A satellite receiver with a built-in compass sits on top of a thin carbon rod on our drone. Please design the seat between them.

The rod is 5 mm across, and its end is the datum. The receiver weighs 40 g and is 60.4 mm across. Its lowest 2.5 mm is only 57.6 mm across. At the front its underside has a notch, 8.2 mm wide and 6.7 mm high, that reaches in to 26.4 mm from the axis. A 2.5 mm lead leaves the underside 22 mm in front of the axis and runs down beside the rod.

The compass must always face the same way on its seat, within half a degree. Magnetic metal is out. The seat stands in full sun and gets knocked in transport. Three per drone, 900 a year.

A compass rules out steel, and full sun asks for a plastic that lasts outdoors, so the tray is moulded in ASA. All its features point along the rod, so two mould halves are enough.

It is a dish with a 2 mm floor, 61 mm across, hardly wider than the receiver. Its low rim, 2.5 mm high, stands round the receiver's narrower foot and centres it.

A tab at the front, 8 mm wide, goes into the 8.2 mm notch. The 0.1 mm of play at each side, some 28 mm from the axis, and as much in the rim let the receiver turn by 0.4 degrees at most. The tab is 6.5 mm high, just under the notch. Neither rim nor tab keeps the receiver from lifting off, so it is glued to the floor, with a thin film that doesn't raise it.

Below the floor a socket 7 mm deep takes the rod, with 0.05 mm a side for glue. It widens slightly toward its mouth, so it leaves the mould. A 5 mm hole passes the lead.

CAD program (build123d, mm):

```python
"""Puck tray. The rod's end lies at z = 0."""

from build123d import *

PUCK_TAB = (8, 3.5, 6.5)
PUCK_LEAD = 22
ROD_D = 5
PUCK_D = 61
TRAY_T = 4.5
FOOT, HEAD = (Align.CENTER, Align.CENTER, Align.MIN), (Align.CENTER, Align.CENTER, Align.MAX)


def outline(points):
    """A polygon; a third number rounds that corner."""
    with BuildSketch(mode=Mode.PRIVATE) as sketch:
        with BuildLine():
            Polyline(*[p[:2] for p in points], close=True)
        make_face()
        for x, y, r in (p for p in points if len(p) == 3):
            fillet(sketch.vertices().sort_by_distance((x, y, 0))[0], r)
    face = sketch.sketch.face()
    return face if face.normal_at().Z > 0 else -face


def lathe(points, mode=Mode.ADD):
    """Revolves a half section (radius, z) about z."""
    revolve(Plane.XZ * outline(points), Axis.Z, mode=mode)


def level(z):
    return Plane.XY.offset(z)


def drill(plane, spots, d, depth):
    """Holes into the plane; a negative depth goes the other way."""
    with Locations(plane), Locations(*spots):
        Cylinder(d / 2, abs(depth), align=HEAD if depth > 0 else FOOT, mode=Mode.SUBTRACT)


r, bore = PUCK_D / 2, ROD_D / 2 + 0.05
with BuildPart() as tray:
    lathe([(0, 0), (bore, 0), (bore + 0.07, -7), (4.2, -7), (4.5, 0), (r - 1.2, 0), (r - 0.1, 1), (r, TRAY_T), (r - 1.5, TRAY_T), (r - 1.6, 2), (0, 2)])
    with BuildSketch(level(2)):  # the tab points forward and keys the puck
        with Locations((0, 0.5 - r)):
            Rectangle(*PUCK_TAB[:2], align=(Align.CENTER, Align.MIN))
    extrude(amount=PUCK_TAB[2], taper=2)
    drill(level(2), [(0, -PUCK_LEAD)], 5, 2)

result = tray.part
```
